Two ball bearings, 20 x 42 x 12 mm, share one housing in a robot's link. Their outer rings rest on shoulders 64 mm apart, and the housing's bore between them is 36 mm. A 20 mm pin passes through both. Caps press on the inner rings from outside, and something must hold those rings apart so that the balls are not loaded sideways. That is your part. The inner rings are 27 mm across at their faces. If all the caps' screw force lands on the rings, it is about 20 kN. The parts inside turn through 90 degrees relative to the housing. Bearings are sealed, but damp can get in between them. Two per robot, so 720 a year.

Length is what matters here. The tube is 64 mm long, the same as the distance between the housing's shoulders. Shorter, and the clamped inner rings would move toward each other and load the balls. So it is turned from bar, and both ends are faced square.

The outside is 25 mm: 1 mm a side inside the ring's 27 mm face, so it touches the inner ring only and stays clear of the seal, and 5.5 mm from the housing's bore. The 20.5 mm bore passes the pin freely, as the pin is located by the rings.

This leaves a section of 161 mm². The full 20 kN gives 124 MPa, which mild steel carries. Zinc plating deals with the damp.

The part in CadQuery (millimetres):

```python
"""Guide spacer."""

import cadquery as cq

B6004 = (20, 42, 12, 27)
EYE_W = 88
sleeve = 26

bore, outside, length = B6004[0] + 0.5, sleeve - 1, EYE_W - 2 * B6004[2]

result = (
    cq.Workplane("XY")
    .circle(outside / 2)
    .circle(bore / 2)
    .extrude(length / 2, both=True)
)
```
